A toy quadcopter of 180 g will fly into walls at about 1 m/s, which is 0.09 J. One guard on the outer side of each rotor has to meet the wall first, at least 10 mm before the blade does.

Datum: the rotor's axis and the body's seam, with 0 degrees pointing out along the arm. The propeller has a radius of 76 mm, and its lowest edge is 26 mm up. The body's sides lie at ±45 degrees, so cover at least that. In those two directions the guard may reach 88 mm from the axis.

It mounts on a domed pod, radius 18.5 mm at the seam and about 10 mm high. The pod has a 5.6 mm seat with a screw hole at radius 15.3 mm, 0 degrees, and two 2.6 mm holes at radius 13.5 mm, ±40 degrees, all with their floor 5 mm up. A collar, 20 mm across, stands on the axis from 11 mm up. Owners replace guards themselves. Make it as light as you can: 400,000 a year.

The guard has to yield and come back, so it is polypropylene, and light, so it is mostly rods.

A 3.5 mm rim runs at a radius of 86.3 mm. Its outer edge, at 88 mm, meets a wall 12 mm before the blade. It lies 19.5 mm up, below the propeller, and spans ±53 degrees, so it covers the 45 degree directions before it curves into the outer spokes. Rim and outer spokes are one continuous rod without sharp corners. A middle spoke of 3.2 mm widens where it joins the rim.

The spokes end in a 0.9 mm saddle shaped to the pod with 0.15 mm of gap, cut back to a radius of 11.2 mm to clear the collar. Two 2.4 mm pegs stop it turning, and one screw in a 5.4 mm boss holds it down, so it is quick to change. Under the middle spoke a web runs 2.5 mm past the seam and bears on the pod's side when the rim is pushed down.

CAD program (CadQuery, mm):

```python
"""Guard."""

import math
import cadquery as cq

ROTOR_U = 116
WALL = 0.9
DRAFT = 0.6
CLEAR_D = 2
WELL_D = 3.6
TUBE_D = WELL_D + 2 * WALL
POD_R, WAIST = 18.5, 26.5
OUTLINE = [(WAIST, WAIST, 0), (36, 20, 10), (48, 16.5, 34), (61, 14.3, 55), (73, 12.9, 71), (85, 12.3, 85), (96, 13.9, 97), (106, 17, 107), (ROTOR_U, POD_R, ROTOR_U)]
CROWN = [(0, 24, 0.8, 0.45), (20, 23, 0.7, 0.45), (40, 19.5, 0.58, 0.48), (60, 15.2, 0.55, 0.55), (80, 10.8, 0.6, 0.55), (96, 9.5, 0.68, 0.58), (ROTOR_U, 10.3, 0.85, 0.62)]
SEAM_LEAN = 0.06  # draft at the seam
RIB_POINTS = 12
GUARD_R, GUARD_Z, GUARD_HALF, GUARD_CORNER, GUARD_D, SPOKE_D = 86.3, 19.5, 53, 5, 3.5, 3.2
SPOKE_R, SPOKE_Z, SPOKE_RISE = 17, 5, 23
GUSSET, GUSSET_T = [(7, 2.6), (4, 4), (2, 6.6), (0.4, 11)], 2.6  # where the middle spoke flows into the rim: distance from it, and width
SADDLE_R, SADDLE_HALF, SADDLE_GAP, SADDLE_FOOT = 11.2, 59.5, 0.15, 0.3
WEB_R, WEB_W, TONGUE_Z = 20.6, 3.8, -2.5
GUARD_SCREW_R, GUARD_SEAT_Z, GUARD_FLOOR = 15.3, 5, 1
GUARD_PEG_R, GUARD_PEG_ANGLES, GUARD_PEG_D, GUARD_PEG_Z = 13.5, (40, -40), 2.4, 5


def polar(r, angle):
    return r * math.cos(math.radians(angle)), r * math.sin(math.radians(angle))


def peg(d, root, tip, at=(0, 0)):
    """A boss, pin or cored hole along z: d across at its tip, wider toward its root."""
    length = abs(tip - root)
    root_r = d / 2 + length * math.tan(math.radians(DRAFT))
    cone = cq.Solid.makeCone(root_r, d / 2, length, cq.Vector(0, 0, root), cq.Vector(0, 0, tip - root))
    return cq.Workplane(obj=cone).rotate((0, 0, 0), (0, 0, 1), 25).translate((at[0], at[1], 0))


def rib(length, width, root, tip, x):
    """A rib along z at x: length by width at its tip, wider toward its root."""
    grow = 2 * abs(tip - root) * math.tan(math.radians(DRAFT))
    return (
        cq.Workplane("XY", origin=(x, 0, root))
        .rect(length + grow, width + grow)
        .workplane(offset=tip - root)
        .rect(length, width)
        .loft(ruled=True)
    )


SEAM_LINE = cq.Edge.makeSpline(
    [cq.Vector(*point) for point in OUTLINE],
    tangents=[cq.Vector(8, -8, 0.5), cq.Vector(10, 0, 9)],
    parameters=list(range(len(OUTLINE))),
    scale=False,
)


def between(rows, x):
    """The columns of a table at x, on a smooth curve that runs level at both ends."""
    if x >= rows[-1][0]:
        return rows[-1][1:]
    k = max(i for i, row in enumerate(rows) if row[0] <= x)
    a, b = rows[k], rows[k + 1]
    step = b[0] - a[0]
    t = (x - a[0]) / step

    def slope(i, c):
        return 0 if i in (0, len(rows) - 1) else step * (rows[i + 1][c] - rows[i - 1][c]) / (rows[i + 1][0] - rows[i - 1][0])

    return [(1 - t) ** 2 * ((1 + 2 * t) * a[c] + t * slope(k, c)) + t * t * ((3 - 2 * t) * b[c] + (t - 1) * slope(k + 1, c)) for c in range(1, len(a))]


def skin_point(s, t):
    """On the section at row s of the outline: t runs from the ridge (0) to the seam (1)."""
    u, v, ridge = SEAM_LINE.positionAt(s, mode="parameter").toTuple()
    _, wide, tall = between(CROWN, ridge)
    out = 3 * (1 - t) ** 2 * t * wide + 3 * (1 - t) * t * t * (1 - SEAM_LEAN * tall) + t**3
    high = (1 - t) ** 3 + 3 * (1 - t) ** 2 * t + 3 * (1 - t) * t * t * tall
    x, y = ridge + out * (u - ridge), out * v
    return cq.Vector(x, y, high * between(CROWN, math.hypot(x, y))[0])


def skin_section(depth):
    """The upper skin's section at the pod's axis, set in by depth: distances from the axis, and heights."""
    last, step, points = len(OUTLINE) - 1, 0.001, []
    for k in range(RIB_POINTS + 1):
        t = k / RIB_POINTS
        down = skin_point(last, min(t + step, 1)) - skin_point(last, max(t - step, 0))
        along = skin_point(last, t) - skin_point(last - step, t)
        _, y, z = (skin_point(last, t) + down.cross(along).normalized() * depth).toTuple()
        points.append((y * (k > 0), z * (k < RIB_POINTS)))
    return points


def pod_dome(grow, arc=360, foot=0):
    """The upper half of a pod about its own axis, grown by so much, and drawn down to foot."""
    section = skin_section(-grow)
    below = cq.Workplane("XY").workplane(offset=foot).rect(60, 60).extrude(-10)
    return (
        cq.Workplane("XZ")
        .spline(section, parameters=list(range(RIB_POINTS + 1)))
        .lineTo(section[-1][0], foot - 5)
        .lineTo(0, foot - 5)
        .close()
        .revolve(arc, (0, 0, 0), (0, 1, 0))
        .rotate((0, 0, 0), (0, 0, 1), -arc / 2)
        .cut(below)
    )


def rod(path, d):
    start = path.tangentAt(0)
    plane = cq.Plane(path.startPoint(), cq.Vector(0, 0, 1) - start * start.z, start)
    return cq.Workplane(plane).circle(d / 2).sweep(path, transition="transformed")


def spoke_arc(end):
    """From end, where it rises at SPOKE_RISE, down to the pod, which it meets nearly level."""
    out = cq.Vector(end.x, end.y, 0).normalized()
    rise = out * math.cos(math.radians(SPOKE_RISE)) + cq.Vector(0, 0, math.sin(math.radians(SPOKE_RISE)))
    return cq.Edge.makeTangentArc(end, rise * -1, out * SPOKE_R + cq.Vector(0, 0, SPOKE_Z))


def guard_hoop():
    """The middle line of both outer spokes and the rim: five arcs that run into each other."""
    apex = cq.Vector(*polar(math.hypot(GUARD_R, GUARD_CORNER), GUARD_HALF), GUARD_Z)
    rim_end = cq.Vector(*polar(GUARD_R, GUARD_HALF - math.degrees(math.atan2(GUARD_CORNER, GUARD_R))), GUARD_Z)
    spoke = spoke_arc(apex + spoke_arc(apex).tangentAt(0) * GUARD_CORNER)
    corner = cq.Edge.makeTangentArc(rim_end, apex - rim_end, spoke.startPoint())
    half = [spoke.endPoint(), spoke.positionAt(0.5), spoke.startPoint(), corner.positionAt(0.5), rim_end]
    other_half = [cq.Vector(p.x, -p.y, p.z) for p in reversed(half)]
    points = half + [cq.Vector(GUARD_R, 0, GUARD_Z)] + other_half
    return cq.Wire.assembleEdges([cq.Edge.makeThreePointArc(*points[i : i + 3]) for i in range(0, 10, 2)])


def spoke_gusset():
    spoke = spoke_arc(cq.Vector(GUARD_R, 0, GUARD_Z))
    sections = []
    for distance, width in GUSSET:
        at = distance / spoke.Length()
        sections.append(cq.Wire.makeEllipse(width / 2 + 0.05, GUSSET_T / 2, spoke.positionAt(at), spoke.tangentAt(at), cq.Vector(0, 1, 0)))
    return cq.Workplane(obj=cq.Solid.makeLoft(sections))


def guard_well():
    seat = cq.Workplane("XY", origin=(GUARD_SCREW_R, 0, GUARD_SEAT_Z))
    return peg(WELL_D, 12, GUARD_SEAT_Z + GUARD_FLOOR, (GUARD_SCREW_R, 0)).union(seat.circle(CLEAR_D / 2).extrude(GUARD_FLOOR))


guard = pod_dome(SADDLE_GAP + WALL, 2 * SADDLE_HALF, SADDLE_FOOT)
for angle in (GUARD_HALF, 0, -GUARD_HALF):  # a web under each spoke
    web = rib(4, WEB_W, SADDLE_FOOT if angle else TONGUE_Z, SPOKE_Z + 0.4, WEB_R - 2)
    guard = guard.union(web.rotate((0, 0, 0), (0, 0, 1), angle))
guard = (
    guard.union(rod(guard_hoop(), GUARD_D))
    .union(rod(spoke_arc(cq.Vector(GUARD_R, 0, GUARD_Z)), SPOKE_D))
    .union(spoke_gusset())
    .cut(pod_dome(SADDLE_GAP, 2 * SADDLE_HALF + 20, TONGUE_Z - 1))
    .cut(peg(2 * SADDLE_R, 12, 8))
)

# the screw's boss and two pegs, under the saddle
bosses = peg(TUBE_D, 12, GUARD_SEAT_Z, (GUARD_SCREW_R, 0))
for angle in GUARD_PEG_ANGLES:
    bosses = bosses.union(peg(GUARD_PEG_D, 12, GUARD_PEG_Z, polar(GUARD_PEG_R, angle)))
bosses = bosses.intersect(pod_dome(SADDLE_GAP + WALL / 2, 2 * SADDLE_HALF))

result = guard.union(bosses).cut(guard_well())
```
